- Lower half of a clamp that holds the root of a drone's carbon arm, 40 mm outside, on the body's floor plate.
- Datum is the arm's axis. The floor plate's top is 25 mm below it.
- The clamp's upper half is pulled down by two M4 screws, 24.5 mm either side, whose tips end 8 mm below the axis. The plate's M4 screws come up on the same two lines and reach 8 mm above the plate.
- A third M4 screw comes up through the plate on the centre line. It must be held firmly, as its tip is a peg in a 4.2 mm hole in the tube.
- The rotor lifts 159 N, 810 mm from the body's centre. Clamps stand at 74 and 146 mm, so the outer one sees 1.6 kN, up or down.
- Power leads pass close to its upright edges.
- Wet with farm chemicals at times.
- 2,400 a year.

Two screws meet on each line from opposite ends, so one M4 thread right through the block serves both. They take up 7.7 and 8 mm of its 24.7 mm and never touch. Each carries about 0.8 kN of the 1.6 kN.

I mill it from 6061-T6, 10 mm thick along the arm, and have it anodised, as bare aluminium corrodes where it lies wet against carbon. On the tube the rotor's load is 1,600 / (40 × 10) = 4 MPa of bearing pressure. The upper half's screws add their own pull. At 0.8 N m each pulls about 0.8 / (0.2 × 0.004) = 1,000 N, enough to keep the clamp shut against 0.8 kN, and the two add 2,000 / 400 = 5 MPa. That makes 9 MPa at most, which the carbon bears. At 2 N m the screws alone would press with 12.5 MPa, so they are set to 0.8 N m with a torque driver. The width follows from the screws: 2.5 mm of metal on either side of each thread makes 58 mm.

The top face stops 0.3 mm short of the axis, so the two halves close on the tube before they meet. The middle thread runs from the plate's face into the seat, 5 mm long, which steadies the peg right up to the tube. The four outer upright edges are rounded to 3 mm, because a sharp edge would chafe the leads.

The part in build123d (millimetres):

```python
"""Root saddle, drawn upside down: the arm's axis is X, and Z points down to the floor plate, whose top is at Z = 25."""

from build123d import *

TUBE_D = 40
M4 = 4
M4_FREE = 4.5
M4_CORE = 3.3
CLAMP_W, CLAMP_T, CLAMP_H, CLAMP_GAP, CLAMP_SCREW_Y = 58, 10, 25, 0.6, 24.5
CLAMP_BORE_D, CLAMP_SEAT = 7.4, 8  # for the clamp's upper half; not cut here
LID_SCREW_Y, LID_TAP, LID_DRILL = 15.5, 7.2, 9  # for the clamp's upper half; not cut here
CLAMP_ROUND = 3
WAIST_W = 46
RIDGE_W = 30
WAIST_H = 17
WAIST_CORNER = 6


def clamp_outline():
    """Half of a root clamp, seen along the arm."""
    with BuildSketch() as outline:
        with Locations((0, CLAMP_GAP / 2)):
            Rectangle(CLAMP_W, CLAMP_H - CLAMP_GAP / 2, align=(Align.CENTER, Align.MIN))
        Circle(TUBE_D / 2, mode=Mode.SUBTRACT)
    return outline.sketch


length = CLAMP_T
rows = [0]
cap = False

with BuildPart() as half:
    with BuildSketch(Plane.YZ):
        add(clamp_outline())
    extrude(amount=length / 2, both=True)
    if len(rows) > 1:  # a long clamp is waisted between its ends
        for width, height in ((WAIST_W, 0), (RIDGE_W, WAIST_H)):
            with BuildSketch(Plane.XY.offset(height)):
                with GridLocations(0, width + CLAMP_W, 1, 2):
                    RectangleRounded(length - 2 * CLAMP_T, CLAMP_W, WAIST_CORNER)
            extrude(amount=CLAMP_H, mode=Mode.SUBTRACT)
    else:
        fillet(half.edges().filter_by(Axis.Z).filter_by(lambda e: abs(e.center().Y) > CLAMP_SCREW_Y), CLAMP_ROUND)
    Hole(M4 / 2, CLAMP_W)
    with Locations(*((x, 0, CLAMP_H) for x in rows)):
        with GridLocations(0, 2 * CLAMP_SCREW_Y, 1, 2):
            if cap:
                CounterBoreHole(M4_FREE / 2, CLAMP_BORE_D / 2, CLAMP_H - CLAMP_SEAT, CLAMP_H)
            else:
                Hole(M4 / 2, CLAMP_H)
        if cap:
            with GridLocations(0, 2 * LID_SCREW_Y, 1, 2):
                Hole(M4 / 2, LID_TAP)
                Hole(M4_CORE / 2, LID_DRILL)

result = half.part
```
